This is the main frame of a 1.95 kg, eight-outlet rack power strip. Measure from the middle of the front face, at the underside. It bolts to 19-inch posts (panel 482.6 mm, screws 465.1 × 31.75 mm apart, 450 mm between posts) and must leave room for a cover within 44.45 mm of height.

At the rear, 92 mm back, eight snap-in outlets need 36.3 × 26.3 mm holes at 46 mm pitch from x = -186, each with a 1.2 × 2.4 mm key notch at the short end towards +x, 9 mm below the middle, so that line and neutral can't change places. The cord bushing needs 19 × 16.8 mm at x = 196. The front takes a breaker (13 × 28 mm, x = 198.5) and two lamps (6.5 mm, x = -136.5 and -117.5). Snap-in parts grip up to 1.8 mm. A board sits on four 5.4 mm standoffs at x = -90 and 60, y = 23 and 47; an M4 earth stud at (160, 36). Loads: 156 N pull on the cord; on any outlet, 73 N pull and 130 N push. We need 30,000 a year.

One folded piece of 1.5 mm DC01 steel makes front, floor, rear wall and two top lips, so both working faces stay in line and the wiring is open from above. It is pierced and blanked from coil, folded and powder coated; the lamp and cord holes are cut 0.2 mm over to allow for the coat.

The ears are part of the front. Reliefs 1.6 mm wide free them from the bends and leave roots of 34.7 mm. A plug pushed into the end outlet puts 117 N on the near ear, 14.5 mm from its screws: 117 × 14.5 / (34.7 × 1.5² / 6) = 130 MPa, where this steel bears 140. Sheet of 1 mm would reach 293 MPa.

The lips are 16 and 12 mm deep and leave a 64 mm opening. Six M3 threads for the cover run through drawn collars, 2.8 mm long in all, because 1.5 mm of sheet holds only three turns. The outlet holes lie with their long side level, 7.6 mm from the wall's edges and so clear of the bends.

CAD program (FreeCAD, mm):

```python
"""Chassis."""

import FreeCAD as App
import Part
from FreeCAD import Vector

PANEL = 482.6
RACK_X, RACK_Z = 465.1, 31.75
SLOT_L, SLOT_W = 10.5, 6.7
EAR_R = 4.5
WIDTH, DEPTH, HEIGHT = 438, 92, 42.7
SHEET, COVER_T, BEND_R, COVER_R = 1.5, 1.2, 1, 0.6  # cold-rolled sheet
CHASSIS_H = HEIGHT - COVER_T
MID = CHASSIS_H / 2
CHANNEL = WIDTH - 2 * (COVER_T + COVER_R)
FRONT_LIP, REAR_LIP = 16, 12
RELIEF_W, RELIEF_L = 1.6, 3.4  # bend reliefs beside the ears
SCREW_D = 3
SCREW_PITCH = 200
SCREW_ROWS = (11.5, DEPTH - 7)
COLLAR_H = 1.3  # tapped collars under the lips, as high as the hole's metal gives
SCREWS = [(k * SCREW_PITCH, y) for y in SCREW_ROWS for k in (-1, 0, 1)]
STUD_D = 4
FLOOR_STUD = (160, 36)
BREAKER_X = 198.5
BREAKER_CUT_L = 28
BREAKER_CUT_W = 13
LED_X = (-136.5, -117.5)
LED_HOLE = 6.7  # 6.5 and the coat
OUTLETS, OUTLET_PITCH, OUTLET_MID = 8, 46, -25
OUTLET_X = [OUTLET_MID + (k - (OUTLETS - 1) / 2) * OUTLET_PITCH for k in range(OUTLETS)]
BODY_L = 36
BODY_W = 26
CUT_L, CUT_W = BODY_L + 0.3, BODY_W + 0.3
KEY_Y = 9
KEY_W = 2
KEY_H = 1.2
KEY_PLAY = 0.4
BOARD_L = 170
BOARD_W = 34
BOARD_AT = (-15, 35)
STANDOFF_D = 5.4
BOARD_HOLES = [(i * (BOARD_L / 2 - 10), j * (BOARD_W / 2 - 5)) for i in (-1, 1) for j in (-1, 1)]
STANDOFFS = [(BOARD_AT[0] + x, BOARD_AT[1] + y) for x, y in BOARD_HOLES]
CORD_X = 196
CORD_HOLE, CORD_FLATS = 19.2, 17  # 19 x 16.8 and the coat
X_AXIS, Y_AXIS, Z_AXIS = Vector(1, 0, 0), Vector(0, 1, 0), Vector(0, 0, 1)
REAR_Y = DEPTH - SHEET  # inner face of the rear wall


def round_edges(shape, axis, radius):
    """Fillet the straight edges that run along the axis."""
    edges = [e for e in shape.Edges if abs(e.tangentAt(e.FirstParameter).dot(axis)) > 0.99]
    return shape.makeFillet(radius, edges)


def plate(x, z, length, height, y=0):
    """Upright plate, one sheet thick, centred on x and z."""
    return Part.makeBox(length, SHEET, height, Vector(x - length / 2, y, z - height / 2))


def slot(x, z, length, width, angle=0):
    """Round-ended slot through an upright sheet at the front."""
    r = width / 2
    s = length / 2 - r
    a, b, c, d = Vector(-s, 0, -r), Vector(s, 0, -r), Vector(s, 0, r), Vector(-s, 0, r)
    outline = Part.Wire(
        [
            Part.LineSegment(a, b).toShape(),
            Part.Arc(b, Vector(s + r, 0, 0), c).toShape(),
            Part.LineSegment(c, d).toShape(),
            Part.Arc(d, Vector(-s - r, 0, 0), a).toShape(),
        ]
    )
    solid = Part.Face(outline).extrude(Vector(0, SHEET, 0))
    solid.rotate(Vector(0, 0, 0), Y_AXIS, angle)
    solid.translate(Vector(x, 0, z))
    return solid


# front, floor, rear wall and two lips
inside = Part.makeBox(
    CHANNEL, DEPTH - 2 * SHEET, CHASSIS_H - 2 * SHEET, Vector(-CHANNEL / 2, SHEET, SHEET)
)
inside = round_edges(inside, X_AXIS, BEND_R)
opening = Part.makeBox(
    CHANNEL, DEPTH - FRONT_LIP - REAR_LIP, CHASSIS_H, Vector(-CHANNEL / 2, FRONT_LIP, MID)
)
chassis = Part.makeBox(CHANNEL, DEPTH, CHASSIS_H, Vector(-CHANNEL / 2, 0, 0))
chassis = round_edges(chassis, X_AXIS, BEND_R + SHEET).cut(inside).cut(opening)

# ears, as high as the closed case, so that it sits in the middle of its unit
between = plate(0, HEIGHT / 2, CHANNEL, HEIGHT)
rack_slots = [
    slot(i * RACK_X / 2, HEIGHT / 2 + j * RACK_Z / 2, SLOT_L, SLOT_W)
    for i in (-1, 1)
    for j in (-1, 1)
]
reliefs = [
    slot(i * (CHANNEL + RELIEF_W) / 2, z, 2 * RELIEF_L, RELIEF_W, 90)
    for i in (-1, 1)
    for z in (0, CHASSIS_H)
]
ears = round_edges(plate(0, HEIGHT / 2, PANEL, HEIGHT), Y_AXIS, EAR_R)
ears = ears.cut(between).cut(rack_slots).cut(reliefs)
chassis = chassis.fuse(ears).removeSplitter()

breaker = plate(BREAKER_X, MID, BREAKER_CUT_W, BREAKER_CUT_L)
leds = [Part.makeCylinder(LED_HOLE / 2, SHEET, Vector(x, 0, MID), Y_AXIS) for x in LED_X]
chassis = chassis.cut(breaker).cut(leds)

cord = Part.makeCylinder(CORD_HOLE / 2, SHEET, Vector(CORD_X, REAR_Y, MID), Y_AXIS).common(
    plate(CORD_X, MID, CORD_HOLE + 2, CORD_FLATS, REAR_Y)
)
outlets = [round_edges(plate(x, MID, CUT_L, CUT_W, REAR_Y), Y_AXIS, 1) for x in OUTLET_X]
keys = [
    plate(x + CUT_L / 2, MID - KEY_Y, 2 * KEY_H, KEY_W + KEY_PLAY, REAR_Y) for x in OUTLET_X
]
chassis = chassis.cut(cord).cut(outlets).cut(keys)

collar_z = CHASSIS_H - SHEET - COLLAR_H
collars = [
    Part.makeCylinder((SCREW_D + SHEET) / 2, SHEET + COLLAR_H, Vector(x, y, collar_z), Z_AXIS)
    for x, y in SCREWS
]
taps = [
    Part.makeCylinder(SCREW_D / 2, SHEET + COLLAR_H, Vector(x, y, collar_z), Z_AXIS)
    for x, y in SCREWS
]  # tapped M3
chassis = chassis.fuse(collars).removeSplitter().cut(taps)

standoffs = [Part.makeCylinder(STANDOFF_D / 2, SHEET, Vector(x, y, 0)) for x, y in STANDOFFS]
stud = Part.makeCylinder(STUD_D / 2, SHEET, Vector(*FLOOR_STUD, 0))
chassis = chassis.cut(standoffs).cut(stud)

result = chassis.removeSplitter()
Part.show(result)
```
